The floor joins a toy truck's body to its chassis and covers the body from below. 60,000 a year.

Datum: the ground under the middle of the chassis; x forward, y left, z up, in mm.

- Chassis: flat top at z 98, pegs of 3 mm at (±25, 0), fixing holes at (±42, ±14.5).
- Tyres: 92 across, 51 wide, centred at x 102.5 and -105.5, y ±79.5, z 46. They rise 14, roll 10 degrees at half rise, and steer 22 degrees in front.
- Body: inner sides at y ±75.2; bosses end at (99.3, ±44.7, 144.6) and (-140, 0, 126.6).
- Bumper bosses end at z 102.6: (161.2, ±22.7), (159, ±60), (-179.3, ±29.4), (-179.3, ±70.5). Their skirts reach down round the floor's ends to z 100. Inside, the front one runs through (161.7, ±74.1) and (169.5, ±31.4); the rear one lies at x -185.3 and y ±78.2, and steps in to x -178 within y ±18, with flanks that slope out to y ±26 at x -183.8.
- Tinted inserts drop through openings x -158 to -129.5, y ±14.6 to ±44.4, and x -82 to -70.5, y ±25. Their ears rest at z 126.6: (-125.5, ±29.5), (-86, 0).
- A step shows below each door.
- Body and bumpers load it with 30 N in a landing.

Everything this floor meets comes to it from above or below, so I make it one ABS moulding, 1.6 mm thick, that opens straight up and down.

Its height follows the neighbours. A tray reaches down to the chassis at z 98. The side panels lie at 106 and the end aprons at 101. Over the axles it arches to 120, where a tyre that rises straight reaches 106. Full lock with full roll is the tightest case, with about 2 mm left by my estimate; that needs a test.

The body's bosses end high above the sheet. Hollow towers rise to them, so short screws can be driven from below. Bosses stand under the inserts' ears and over the chassis's holes.

The arches would let the ends flex on the tray. Two lengthwise ribs at y ±46.8, 1.85 mm thick at the foot, tie them to it. They taper to 1.1 mm where they stand highest, so the foot is thicker than the sheet and will leave sink marks underneath. I accept those, as they show only when the truck is turned over. Lips 3.5 mm high stand just inside the body's sides and back them up. The steps reach out to y ±85.

The model, in CadQuery:

```python
"""Floor."""

import math
import cadquery as cq

DRAFT = 1
PILOT = 1.6
CLEAR = 2.2
BOSS = 4.4
PILOT_DEPTH = 5.3
DECK_Z = 98
DECK_SCREW = (42, 14.5)
DECK_PEGS = [(-25, 0), (25, 0)]
FLOOR_T = 1.6
APRON_Z, PANEL_Z = 101, 106  # with these heights a front tyre should clear by about 2 mm at full lock and full roll together; untested
FLOOR_LINE = [(-200, APRON_Z, 0), (-173.6, APRON_Z, 0), (-172.4, 104, 0), (-151, 104, 6), (-133, 120, 14), (-80, 120, 14), (-61, PANEL_Z, 3), (61, PANEL_Z, 3), (79, 120, 14), (126, 120, 14), (141, 109.5, 4), (145.5, 109.5, 0), (146.5, PANEL_Z, 0), (152.5, PANEL_Z, 0), (153.7, APRON_Z, 0), (185, APRON_Z, 0)]
FLOOR_Y, TRAY, TRAY_TOP = 78, (-67.5, 70, 45.5), 118  # the tray reaches down to the chassis
SHELL_LIP, SHELL_LIP_H = (-50, 38, 73.4, 75), 3.5  # two lips locate the shell's sides and back them up
FLOOR_RIB_Y, FLOOR_RIB_T, FLOOR_RIB_TOP = 46.8, 1.85, [(-112, 122), (-80, 130), (-42, 119), (34, 119), (70, 135), (96.5, 141)]  # two ribs tie the deck to the arches
SILL, SILL_SLOT, SILL_PIP = (-58, 59, 85), (-47, 54, 61.2, 69), (-7.5, 53.5)
FRONT_WINDOW, REAR_SLOTS = (39, 67, 24, 39.6), (-47.8, -45.6, 17, 29)
REAR_WINDOW = [(-59.5, 25.5, 0), (-55, 25.5, 0), (-57.3, 21.5, 2), (-57.3, 11.5, 2), (-52.8, 8.5, 2)]
PINK_BLOCK, PINK_PANE, PINK_TOP = (-158, -129.5, 14.6, 44.4), (-82, -70.5, -25, 25), 126.6
BLOCK_EAR_X = -125.5
PANE_EAR_X = -86
TAIL_X = -186.8
TAIL_SCREWS = [(-179.3, 29.4), (-179.3, 70.5)]
PLATE_STEP = (-178, 18, 26)
NOSE, NOSE_SCREWS = [(171, 31.5), (163, 75.6)], [(161.2, 22.7), (159, 60)]
SHELL_SCREWS = [(99.3, -44.7, 143), (99.3, 44.7, 143), (-140, 0, 125)]  # x, y and the height of the screw's seat


def outline(points):
    """A polygon whose corners are each rounded by their own third number."""
    sketch = cq.Sketch().polygon([p[:2] for p in [*points, points[0]]])
    for p in points:
        if any(p[2:]):
            corner = cq.selectors.NearestToPointSelector((p[0], p[1], 0))
            sketch = sketch.reset().vertices(corner).fillet(p[2])
    return sketch.reset()


def both(points):
    """The points and their images on the other side of the truck."""
    return [(x, side * y) for x, y in points for side in (-1, 1)]


def around(points):
    """A closed symmetric outline from its left half."""
    return [(p[0], -p[1], *p[2:]) for p in points] + points[::-1]


def corners(point):
    return both([point, (-point[0], point[1])])


def inset(points, by):
    """An open line moved to its left, with mitred corners."""
    ways = [cq.Vector(b[0] - a[0], b[1] - a[1], 0).normalized() for a, b in zip(points, points[1:])]
    moved = []
    for p, a, b in zip(points, ways[:1] + ways, ways + ways[-1:]):
        way = (a + b) * (1 / (1 + a.dot(b)))
        radius = max(p[2] - math.copysign(by, a.cross(b).z * by), 0) if p[2] else 0
        moved.append((p[0] - way.y * by, p[1] + way.x * by, radius))
    return moved


def drafted(x0, x1, y0, y1, z0, z1, draft=DRAFT, r=0):
    """A block from z0 to z1 with its sides leaning in and its corners rounded by r."""
    sketch = cq.Sketch().rect(abs(x1 - x0), abs(y1 - y0))
    if r:
        sketch = sketch.vertices().fillet(r).reset()
    origin = ((x0 + x1) / 2, (y0 + y1) / 2, z0)
    return cq.Workplane("XY", origin=origin).placeSketch(sketch).extrude(z1 - z0, taper=draft)


def prism(points, z0, z1):
    return cq.Workplane("XY", origin=(0, 0, z0)).placeSketch(outline(points)).extrude(z1 - z0)


def pegs(points, d, z0, z1, draft=DRAFT):
    """Round pegs, d across at z0 and drafted toward z1."""
    h = abs(z1 - z0)
    tip = d / 2 - h * math.tan(math.radians(draft))
    peg = cq.Solid.makeCone(d / 2, tip, h, cq.Vector(0, 0, z0), cq.Vector(0, 0, z1 - z0))
    return cq.Workplane("XY").pushPoints(points).eachpoint(lambda loc: peg.moved(loc))


def pins(points, d, z0, z1):
    """Straight round pins."""
    return cq.Workplane("XY", origin=(0, 0, z0)).pushPoints(points).circle(d / 2).extrude(z1 - z0)


def pilots(points, z0, z1):
    """Cored holes for the tapping screws, open at z0."""
    return pegs(points, PILOT + 0.05, z0, z1, 0.6)


def across(points, y):
    """An outline in x and z, extruded from y to -y."""
    return cq.Workplane("XZ", origin=(0, y, 0)).placeSketch(outline(points)).extrude(2 * y)


def over_line(t):
    """All that lies more than t above the floor's bent underside."""
    line = inset(FLOOR_LINE, t)
    return across([*line, (line[-1][0], 260, 0), (line[0][0], 260, 0)], 120)


def over_floor(t):
    x0, x1, y = TRAY
    return over_line(t).union(drafted(x0 + t, x1 - t, t - y, y - t, TRAY_TOP, DECK_Z + t, 2))


def plate_step(more):
    x, inner, outer = PLATE_STEP
    return around([(TAIL_X - 4, outer + 8 + more), (TAIL_X + 3, outer + 1.6 * more), (x + more, inner + 0.5 * more)])


def floor_well(x, y, z, more):
    """The tower under one of the shell's bosses, in which its screw sits."""
    return pegs([(x, y)], 5.2 + 2 * more + 2 * (z - 100) * math.tan(math.radians(DRAFT)), 100, z + more)


PINK_EARS = both([(BLOCK_EAR_X, sum(PINK_BLOCK[2:]) / 2)]) + [(PANE_EAR_X, 0)]


def make_floor():
    t, low = FLOOR_T, PANEL_Z
    (tip_x, tip_y), (end_x, end_y) = NOSE
    plan = around([(TAIL_X + 1.7, FLOOR_Y, 8.5), (140, FLOOR_Y, 0), (151, end_y - 1.7, 0), (end_x - 1.5, end_y - 1.7, 0), (tip_x - 1.7, tip_y - 0.2, 0)])
    floor = (
        over_floor(0)
        .cut(over_floor(t))
        .intersect(prism(plan, 80, 130))
        .cut(prism(plate_step(0.2), APRON_Z - 5, APRON_Z + 5))
    )

    for s in (-1, 1):
        floor = (
            floor
            .union(drafted(SILL[0], SILL[1], s * (FLOOR_Y - 1.2), s * SILL[2], low + t, low - 0.8, r=3))
            .cut(drafted(SILL[0] + 1.3, SILL[1] - 1.3, s * (FLOOR_Y + 0.1), s * (SILL[2] - 1.3), low - 0.8, low, r=1.8))
            .union(drafted(SILL[0] - 1, SILL[1] + 0.5, s * 74.2, s * 75.4, low + 0.5, low - 0.8))
            .union(pegs([(SILL_PIP[0], s * SILL_PIP[1])], 3, low, low - 0.5, 20))
            .cut(drafted(*SILL_SLOT[:2], s * SILL_SLOT[2], s * SILL_SLOT[3], low - 1, low + 2, 0))
            .union(drafted(*SHELL_LIP[:2], s * SHELL_LIP[2], s * SHELL_LIP[3], low + t, low + t + SHELL_LIP_H, 3))
        )
        for x0, x1, y0, y1 in (FRONT_WINDOW, REAR_SLOTS):
            floor = floor.cut(drafted(x0, x1, s * y0, s * y1, DECK_Z, DECK_Z + t, 0))
        floor = floor.cut(drafted(*PINK_BLOCK[:2], s * PINK_BLOCK[2], s * PINK_BLOCK[3], APRON_Z, PINK_TOP, 0))

    floor = (
        floor
        .cut(prism(around(REAR_WINDOW), DECK_Z, DECK_Z + t))
        .cut(drafted(*PINK_PANE, low, PINK_TOP, 0))
        .cut(pins(DECK_PEGS, 3.1, DECK_Z, DECK_Z + t))
    )

    above = over_line(t / 2)
    for x, y, z in SHELL_SCREWS:
        floor = (
            floor
            .union(above.intersect(floor_well(x, y, z, t)))
            .cut(floor_well(x, y, z, 0))
            .cut(pins([(x, y)], CLEAR, z, z + t))
        )

    (x0, _), *_, (x1, top) = FLOOR_RIB_TOP
    side = across([(x0 - 1, low), *FLOOR_RIB_TOP, (x1 + 0.5, low)], FLOOR_Y).intersect(over_line(0.75 * t))
    for y in (-FLOOR_RIB_Y, FLOOR_RIB_Y):
        rib = drafted(x0 - 2, x1 + 2, y - FLOOR_RIB_T / 2, y + FLOOR_RIB_T / 2, low + t / 2, top + 1, 0.6)
        floor = floor.union(rib.intersect(side))

    return (
        floor
        .union(pegs(corners(DECK_SCREW), BOSS + 0.2, DECK_Z + t, DECK_Z + PILOT_DEPTH + 1))
        .cut(pilots(corners(DECK_SCREW), DECK_Z, DECK_Z + PILOT_DEPTH))
        .union(pegs(PINK_EARS, BOSS + 0.2, PINK_TOP - 5.9, PINK_TOP))
        .cut(pilots(PINK_EARS, PINK_TOP, PINK_TOP - PILOT_DEPTH))
        .cut(pins(both(TAIL_SCREWS + NOSE_SCREWS), CLEAR, APRON_Z, APRON_Z + t))
    )


result = make_floor()
```
